We need the pin on which a warehouse robot's wheel rocker swings. The same pin serves the caster levers.

Measured along the pin from the inner face of the chassis girder:
- girder, 20 mm reamed hole: 0 to 8 mm
- rocker hub, on two flanged dry bushes of 20 mm bore, each 16.5 mm long: 8.5 to 61.5 mm
- outer bearing block, 20 mm hole: 62 to 82 mm

The hub swings up to 4.6 degrees each way, many times a minute. In the hardest stop it puts 3.2 kN across the pin. Take this at the middle of the hub, and allow double for floor joints. The bushes get no grease.

The pin must not creep out either way, and a fitter must be able to draw it outward with hand tools. There is 10 mm free beyond each outer face. Four a robot, 6,000 a year.

The supports' middles are 68 mm apart, with the load 31 mm from one of them. That bends the pin with 3,200 × 31 × 37 / 68 = 54 Nm, or 69 MPa in a 20 mm section. Doubled, it is still below 140 MPa, so wear in the dry bushes decides the material: 42CrMo4, turned, hardened to 48 HRC and ground.

The ground diameter is 19.96 mm, which slides into the 20 mm holes by hand. A circlip at each end holds it both ways and comes off with pliers. The grooves are 19 mm across and 1.5 mm wide. They start exactly 82 mm apart, outside the girder and the block, so no groove lies in the bent length. Each end runs 5 mm past the grip, which leaves 3.5 mm of metal behind the groove. The ends have 1 mm chamfers to enter the bushes without scraping them. Overall length is 92 mm.

CAD program (build123d, mm):

```python
"""Pivot pin."""

from build123d import *

ON_Z = (Align.CENTER, Align.CENTER, Align.MIN)
GIRDER_X = 212
PIVOT_D = 20
PIVOT_PLAY = 0.04
BLOCK_X = 274
BLOCK_T = 20
CLIP_GROOVE = (19, 1.5)


def polygon(points, radius=0, plane=Plane.XY):
    with BuildSketch(plane) as shape:
        with BuildLine():
            Polyline(*points, close=True)
        make_face()
        if radius:
            fillet(shape.vertices(), radius)
    return shape.sketch


def turned(*points, mode=Mode.ADD):
    """Revolves a half section of (radius, z) about z."""
    revolve(polygon(points, plane=Plane.XZ), Axis.Z, mode=mode)


def rod(d, z0, z1, at=((0, 0),), mode=Mode.ADD):
    with Locations(*[(x, y, z0) for x, y in at]):
        Cylinder(d / 2, z1 - z0, align=ON_Z, mode=mode)


PIN_GRIP, PIN_END = BLOCK_X + BLOCK_T - GIRDER_X, 5
d = PIVOT_D
grip = PIN_GRIP
end = PIN_END
groove = CLIP_GROOVE

r, (groove_d, groove_w) = (d - PIVOT_PLAY) / 2, groove
with BuildPart() as pin:
    rod(2 * r, -end, grip + end)
    chamfer(pin.edges().filter_by(GeomType.CIRCLE), 1)
    for z in (-groove_w, grip):
        turned((groove_d / 2, z), (r, z), (r, z + groove_w), (groove_d / 2, z + groove_w), mode=Mode.SUBTRACT)

result = pin.part
```
